- Holds up the sliding sheet guard that covers a hydraulic cylinder's rod.
- It sits on the 45 mm rod, right beside the rod's end eye, and moves with it.
- It carries a flat shelf, 100 mm wide and 10 mm thick, whose underside lies 61 mm from the rod's axis. The guard is screwed to that shelf. Along the rod, the shelf reaches up to 46 mm from the eye.
- With the cylinder closed, only 22 mm remain between the eye and the cylinder's head.
- The guard weighs about 7 kg. Rubble knocks it: allow 2 kN on the shelf, in any direction.
- Rod and shelf are weldable steel. The rod is chromed.
- Two per machine, 240 a year.

The gap of 22 mm decides the thickness. A 12 mm plate leaves 10 mm free when the cylinder closes, and it is stiff enough: a knock of 2 kN hits hardest at a slant on a far upper corner of the shelf, 40 mm from the plate's middle, 48.5 mm above the rod's surface and 50 mm to the side. With a lever of up to 63 mm it bends a section about 66 × 12 mm with up to 80 MPa. It twists that section too, which brings the stress to roughly 100 MPa at most, and S355 yields at about 355 MPa.

So the carrier is a single flat S355 plate, laser-cut and welded to rod and shelf. A bent or machined bracket would do no more. Before welding, the rod must be free of chrome for 20 mm from the eye: welded chrome gives off poisonous fumes and can crack the weld. Those 20 mm never enter the cylinder's head.

Its hole is 45.2 mm, which slides over the rod. Round it stand 14 mm of plate. From there the sides run straight to a 60 mm wide top edge at 61 mm, where the shelf lies. The shelf overhangs it by 20 mm at each side. The top corners have a 4 mm radius.

CAD program (CadQuery, mm):

```python
"""Medium carrier."""

import math
import cadquery as cq

ROD = 45
GUARD = 60
SHELF = 50
CARRIER_T = 12
SHELF_T = 10
GUARD_T = 4
GUARD_GAP = 7
CORNER_R = 4


def polar(r, angle, centre=(0, 0)):
    return centre[0] + r * math.cos(angle), centre[1] + r * math.sin(angle)


top, half = GUARD + GUARD_T + GUARD_GAP - SHELF_T, SHELF - 20
r = ROD / 2 + 14
x, y = half - CORNER_R, top - CORNER_R  # centre of the right corner

# The sides run tangent to the round end and to the corners
angle = math.atan2(y, x) + math.asin((r - CORNER_R) / math.hypot(x, y)) - math.pi / 2
x0, y0 = polar(r, angle)
x1, y1 = polar(CORNER_R, angle, (x, y))

result = (
    cq.Workplane("XY")
    .moveTo(x0, y0)
    .lineTo(x1, y1)
    .tangentArcPoint((x, top), relative=False)
    .lineTo(-x, top)
    .tangentArcPoint((-x1, y1), relative=False)
    .lineTo(-x0, y0)
    .threePointArc((0, -r), (x0, y0))
    .close()
    .extrude(CARRIER_T / 2, both=True)
    .faces(">Z")
    .workplane(origin=(0, 0, 0))
    .hole(ROD + 0.2)
)
```
